- Joins a saddle below to an overhanging box above, which guides an upright ram. Datum: x from the box's middle, y from the saddle's middle, front negative.
- Saddle, y = -110 to 110: M8 threads at x = ±55, y = -74, 0, 74; 8 mm pins at (0, ±90), standing out 8 mm.
- Two 15 mm side plates stand on top at x = ±82.5, from y = -370 to 100. M8 threads in their feet: y = -295, -205, -115, -25, 65. The left one has 8 mm pins at y = -358 and 88.
- Ram, rails and rack pass through x = ±62, y = -357 to -196.
- Buffers with 16 mm tips strike the underside at x = ±81, y = -334 and -256.
- A key must reach screws below at x = -68 and -32, y = ±58 and ±90.
- Cable bracket at the rear; 80 kg hangs at y = -295.
- 150 a year.

The side plates stand on edge and stiffen the overhang, so the base can stay flat: 6061-T6, 22 mm thick, 230 x 505 mm, milled and anodised.

The window is 136 x 170 mm with 12 mm corners. It clears the moving parts by 6 mm at the sides, 5 mm in front and 4 mm behind. Its edges at x = ±68 leave solid metal for the buffers, whose tips begin at 73 mm.

Screws go both ways: six are sunk from above into the saddle, ten from below into the side plates. Each counterbore is 9 mm deep, which hides an M8 head and leaves 13 mm under it. This matters below, where the saddle lies flat against the plate.

Each pair of pins gets one close hole and one slot, so a small error in their spacing does no harm. Eight 10 mm holes let a key through to the screws underneath. Two M6 threads in the rear edge take the cable bracket.

The model, in FreeCAD:

```python
"""Base plate."""

import FreeCAD as App
import Part
from FreeCAD import Vector

CORE = {5: 4.2, 6: 5, 8: 6.8, 10: 8.5}  # tap drills
CLEAR = {5: 5.5, 6: 6.6, 8: 9}  # clearance holes
SINK = {5: 10, 6: 11, 8: 14}  # counterbores for ISO 4762 heads
SINK_DEEP = 9  # usual depth of a counterbore
TAP_BLIND = 15.5  # depth of the blind threads in the rear edge
TAP_RUNOUT = 3  # the tap drill goes this much deeper
DOWEL_D = 8
DOWEL_OUT = 8
DOWEL_SLIP = 8.02
DOWEL_SLOT = 11  # the second pin of a pair enters a slot, so that their distance may stray
DOWEL_PILOT, REAM_RUNOUT = 7.8, 0.5  # drilled so before reaming, and this much deeper
EDGE, CORNER_R = 0.5, 1  # broken edges and lead-ins; the corners of plates
PLATE, THICK_PLATE = 15, 22
BLOCK_H = {"X": 30, "Z": 28}
BLOCK_HOLES = {"X": (36, 32), "Z": (32, 32)}
BEAM_W = 220
RAIL_Y = 74
X_BLOCKS = [(x, y) for x in (-50, 210) for y in (-RAIL_Y, RAIL_Y)]
BASE_W, BASE_FRONT = 230, -395
BASE_SCREWS = [(x, y) for x in (-55, 55) for y in (-RAIL_Y, 0, RAIL_Y)]
BASE_DOWELS = [(0, -90), (0, 90)]
KEY_HOLE = 10  # through the base plate, over each screw of the left blocks
WINDOW_W, WINDOW_L, WINDOW_Y, WINDOW_R = 136, 170, -277, 12  # for the ram
SHIM_T = 0.5
SIDE_SCREWS, SIDE_DOWELS = [-295 + 90 * k for k in range(5)], (-358, 88)
FIXING_PITCH = 30  # pairs of M6 for the brackets of the buyer's cable chains, switches and flags
RAM_W = 100
RAM_SEAT_DEEP = 3.5
DOWEL_SEAT = DOWEL_OUT + 2
SEAT_R = RAM_W / 2 - RAM_SEAT_DEEP  # the rails' seats from the ram's middle
BOX_INNER = SEAT_R + BLOCK_H["Z"] + SHIM_T
SIDE_X = BOX_INNER + PLATE / 2


def fours(centres, along, across=None):
    """Four holes on a rectangle or a square round each centre."""
    return [(x + a * along / 2, y + b * (across or along) / 2) for x, y in centres for a in (-1, 1) for b in (-1, 1)]


def row(count, pitch):
    """Places along a line, centred on zero."""
    return [(k - (count - 1) / 2) * pitch for k in range(count)]


FIXING = row(2, FIXING_PITCH)
SADDLE_BLOCK_HOLES = fours(X_BLOCKS, *BLOCK_HOLES["X"])
BASE_FIXINGS = [(x, BEAM_W / 2, THICK_PLATE / 2) for x in FIXING]
BASE_KEY_HOLES = [(x, y) for x, y in SADDLE_BLOCK_HOLES if x < 0]
BASE_SIDE_HOLES = [(x, y) for x in (-SIDE_X, SIDE_X) for y in SIDE_SCREWS]
BASE_SIDE_DOWELS = [(-SIDE_X, y) for y in SIDE_DOWELS]


# A place is a point on the surface and the direction into the material.
def on_top(points, z):
    return [(Vector(x, y, z), Vector(0, 0, -1)) for x, y in points]


def on_underside(points, z=0):
    return [(Vector(x, y, z), Vector(0, 0, 1)) for x, y in points]


def upright_edges(shape):
    return [e for e in shape.Edges if abs(e.CenterOfMass.z - THICK_PLATE / 2) < 0.01]


def break_edges(shape):
    """Rounds the outline's corners, and chamfers all edges of the lowest and the highest face."""
    corners = [e for e in upright_edges(shape) if abs(e.CenterOfMass.x) > BASE_W / 2 - EDGE]
    shape = shape.makeFillet(CORNER_R, corners)
    rims = [e for e in shape.Edges if abs(e.CenterOfMass.z - THICK_PLATE / 2) > THICK_PLATE / 2 - 0.01]
    return shape.makeChamfer(EDGE, rims)


def drill(places, d, deep=THICK_PLATE + 1):
    """Plain holes; through the plate, if no depth is given."""
    return [Part.makeCylinder(d / 2, deep, at, into) for at, into in places]


def counterbore(places, size, deep=SINK_DEEP):
    return drill(places, CLEAR[size]) + drill(places, SINK[size], deep)


def tap(places, size, deep):
    """Blind tapped holes."""
    return drill(places, size, deep) + drill(places, CORE[size], deep + TAP_RUNOUT)


def ream(places, d, deep):
    """Blind dowel holes with a lead-in."""
    sink_r = DOWEL_D / 2 + EDGE
    lead_ins = [Part.makeCone(sink_r, 0, sink_r, at, into) for at, into in places]
    return drill(places, d, deep) + lead_ins + drill(places, DOWEL_PILOT, deep + REAM_RUNOUT)


def dowel_seats(hole, slot):
    """A hole and a slot for two pins that stand in a row along the slot's y."""
    at, into = slot
    r = DOWEL_SLIP / 2
    half = DOWEL_SLOT / 2 - r
    a, b = at + Vector(r, -half, 0), at + Vector(r, half, 0)
    c, d = at + Vector(-r, half, 0), at + Vector(-r, -half, 0)
    oblong = Part.Wire([
        Part.LineSegment(a, b).toShape(),
        Part.Arc(b, at + Vector(0, DOWEL_SLOT / 2, 0), c).toShape(),
        Part.LineSegment(c, d).toShape(),
        Part.Arc(d, at + Vector(0, -DOWEL_SLOT / 2, 0), a).toShape(),
    ])
    return ream([hole], DOWEL_SLIP, DOWEL_SEAT) + [Part.Face(oblong).extrude(into * DOWEL_SEAT)]


plate = Part.makeBox(BASE_W, BEAM_W / 2 - BASE_FRONT, THICK_PLATE, Vector(-BASE_W / 2, BASE_FRONT, 0))
window = Part.makeBox(WINDOW_W, WINDOW_L, THICK_PLATE, Vector(-WINDOW_W / 2, WINDOW_Y - WINDOW_L / 2, 0))
window = window.makeFillet(WINDOW_R, upright_edges(window))
plate = break_edges(plate.cut(window))

holes = counterbore(on_top(BASE_SCREWS, THICK_PLATE), 8)
holes += counterbore(on_underside(BASE_SIDE_HOLES), 8)
holes += dowel_seats(*on_top(BASE_SIDE_DOWELS, THICK_PLATE))
holes += dowel_seats(*on_underside(BASE_DOWELS))
holes += drill(on_top(BASE_KEY_HOLES, THICK_PLATE), KEY_HOLE)
holes += tap([(Vector(*at), Vector(0, -1, 0)) for at in BASE_FIXINGS], 6, TAP_BLIND)

result = plate.cut(holes).removeSplitter()
Part.show(result)
```
